A nylon pinion with 10 teeth, module 0.4, 20 degrees and a profile shift of +0.4 drives this wheel at 15.6 mm centres and 6.8 to 1. The wheel turns a quadcopter's rotor shaft at up to 4,400 rpm. Measured down from the lower face of the shaft's bearing, the pinion's teeth run from 0.5 to 5.2 mm, and the shaft ends at 6.5 mm with a knurl 2.7 mm over its crests. From 0.4 mm up to the bearing the shaft widens to 3 mm. The motor's socket overhangs the wheel's teeth and reaches down to 0.4 mm. The bearing's inner ring is 3.9 mm across and its shield lies 0.25 mm deeper. The wheel must pass 44 mN m when the rotor is blocked, and hold the shaft against 2.1 N of lift by bearing on that ring. It runs dry, outdoors, and 200,000 are wanted yearly.

The ratio asks for 68 teeth. A shift of -0.4 balances the pinion's and keeps the centres at 15.6 mm. Acetal runs dry against nylon, and moulding gives teeth and bore in one core. The tooth force is small, 44 / 13.6 = 3.2 N, so a 3 mm face is enough.

Holding the shaft is harder than driving it. The hub reaches 3.7 mm below the teeth, which gives a blind bore 6.5 mm deep. The bore is 2.61 mm, with a tolerance that only goes smaller, so it is 0.09 to 0.16 mm tight on the knurl. Its 1 mm floor stops the shaft at the right depth. The melt enters in the middle of that floor, which leaves the hub without a weld line.

A nose 0.8 mm high meets the bearing's inner ring, and keeps the teeth 0.4 mm below the motor's socket. The web is 1.2 mm thick, with six windows to save mass.

The model, in FreeCAD:

```python
"""Main gear. The lower face of its teeth lies on z = 0 and z points up; the bearing's lower face is at z = 3.8."""

import math
import FreeCAD as App
import Part
from FreeCAD import Vector

MODULE = 0.4
GEAR_TEETH = 68
SHIFT = 0.4
BACKLASH = 0.1
GEAR_FACE, GEAR_HUB_D, GEAR_HUB_DROP, GEAR_NOSE, GEAR_NOSE_D, GEAR_FLOOR = 3, 6, 3.7, 0.8, 4.6, 1
GEAR_WEB, GEAR_RIM_D, GEAR_WINDOW, GEAR_WINDOWS = 1.2, 23.4, (6, 10.8, 32), 6
PRESS = 0.09
WIRE_D = 3.1
FOOT_D = 2.7


def tan(degrees):
    return math.tan(math.radians(degrees))


def polar(r, degrees):
    return Vector(r * math.cos(math.radians(degrees)), r * math.sin(math.radians(degrees)), 0)


def peg(d, z0, z1, draft):
    """A round boss or core pin, d across at z0, that narrows toward z1."""
    h, base, way = abs(z1 - z0), Vector(0, 0, z0), Vector(0, 0, z1 - z0)
    if draft:
        return Part.makeCone(d / 2, d / 2 - h * tan(draft), h, base, way)
    return Part.makeCylinder(d / 2, h, base, way)


def sector(r0, r1, angle, z0, z1):
    """A window between two radii, centred on +x."""
    base, up = Vector(0, 0, z0), Vector(0, 0, 1)
    outer = Part.makeCylinder(r1, z1 - z0, base, up, angle)
    inner = Part.makeCylinder(r0, z1 - z0, base, up)
    return outer.cut(inner).rotated(Vector(0, 0, 0), up, -angle / 2)


def gear_outline(teeth, shift, addendum):
    """Involute teeth of 20 degrees, the first on +x."""
    pitch, pressure = MODULE * teeth / 2, math.radians(20)
    base, tip, root = pitch * math.cos(pressure), pitch + MODULE * addendum, pitch - MODULE * (1.25 - shift)
    thick = MODULE * (math.pi / 2 + 2 * shift * math.tan(pressure)) - BACKLASH / 2
    start, edges = max(base, root), []

    def involute(a):
        return math.tan(a) - a

    def half(r):
        return math.degrees(thick / (2 * pitch) + involute(pressure) - involute(math.acos(min(base / r, 1))))

    def at(k, r, side):
        return polar(r, k * 360 / teeth + side * half(r))

    for k in range(teeth):
        middle = (start + tip) / 2
        if root < base:
            edges.append(Part.LineSegment(at(k, root, -1), at(k, base, -1)))
        edges.append(Part.Arc(at(k, start, -1), at(k, middle, -1), at(k, tip, -1)))
        edges.append(Part.LineSegment(at(k, tip, -1), at(k, tip, 1)))
        edges.append(Part.Arc(at(k, tip, 1), at(k, middle, 1), at(k, start, 1)))
        if root < base:
            edges.append(Part.LineSegment(at(k, base, 1), at(k, root, 1)))
        edges.append(Part.LineSegment(at(k, root, 1), at(k + 1, root, -1)))
    return Part.Face(Part.Wire([e.toShape() for e in edges]))


# toothed rim on a web with windows, and a blind hub that is pressed on the shaft's knurl down to its floor; its nose takes the lift to the lower bearing's inner ring
recess = (GEAR_FACE - GEAR_WEB) / 2
gear = gear_outline(GEAR_TEETH, -SHIFT, 1 - SHIFT).extrude(Vector(0, 0, GEAR_FACE))
for z, way in ((0, 1), (GEAR_FACE, -1)):
    gear = gear.cut(peg(GEAR_RIM_D, z, z + way * recess, 5))
gear = gear.multiFuse([
    peg(GEAR_HUB_D, GEAR_FACE / 2, -GEAR_HUB_DROP, 1),
    peg(GEAR_HUB_D, GEAR_FACE / 2, GEAR_FACE, 1),
    peg(GEAR_NOSE_D, GEAR_FACE, GEAR_FACE + GEAR_NOSE, 5),
]).removeSplitter()
window = sector(*GEAR_WINDOW, 0, GEAR_FACE)
for i in range(GEAR_WINDOWS):
    gear = gear.cut(window.rotated(Vector(0, 0, 0), Vector(0, 0, 1), i * 360 / GEAR_WINDOWS))
gear = gear.cut(peg(FOOT_D - PRESS, GEAR_FLOOR - GEAR_HUB_DROP, GEAR_FACE + 1, 0))
gear = gear.cut(peg(WIRE_D + 0.1, GEAR_FACE + GEAR_NOSE, GEAR_FACE, 25))

result = gear.removeSplitter()
Part.show(result)
```
